Two lift cranks, one at each side of a mower, raise its cutting deck, and this part makes them swing together. The cranks are 9.5 mm steel plates with outer faces 1,009 mm apart. From the pivot axis, each offers a round land 46 mm across, centred 38 mm forward and 128 mm up with its deck arm level. Each crank has its own push rod. If one rod fails, half the lifting moment, 76 N m, must cross to the other side, and the deck pins, on 150 mm arms, may then differ by no more than 6 mm in height. It is exposed to weather and clippings; 600 a year.

Stiffness in twist decides this part, and a round tube gives the most for its weight. I choose 27 mm outside with a 2.5 mm wall, in S235.

Its polar second moment is 29,200 mm⁴. Over the 990 mm between the cranks, 76 N m twists it by 76,000 × 990 / (80,000 × 29,200) = 0.032 rad. On a 150 mm arm that is 4.8 mm, inside the 6 mm allowed. Shear stress is only 35 MPa, so a stronger steel would gain nothing.

A solid bar of this diameter would weigh three times as much. The tube leaves about 9 mm of plate around it in each land. It is sawn to 1,009 mm, so its ends finish flush with the cranks' outer faces. A flush end leaves no corner for a fillet, so the weld runs right round the tube at each crank's inner face. After painting, a ribbed plastic plug closes each end to rain and clippings.

The part in OpenSCAD (millimetres):

```openscad
// Yoke tube. It lies along x, and the origin is the middle of its own axis, not the cranks' pivot axis.

$fn = 96;

YOKE_D = 27;
YOKE_WALL = 2.5;
PIN_BUSH = [12, 14, 20, 1];
DECK_HALF = 508;
DECK_FLOAT = 2.5;
CRANK_OUT = DECK_HALF - DECK_FLOAT - PIN_BUSH[3];

module yoke_tube() {
    rotate([90, 0, 90])
        linear_extrude(height = 2 * CRANK_OUT, center = true)
            difference() {
                circle(d = YOKE_D);
                circle(r = YOKE_D / 2 - YOKE_WALL);
            }
}

yoke_tube();
```
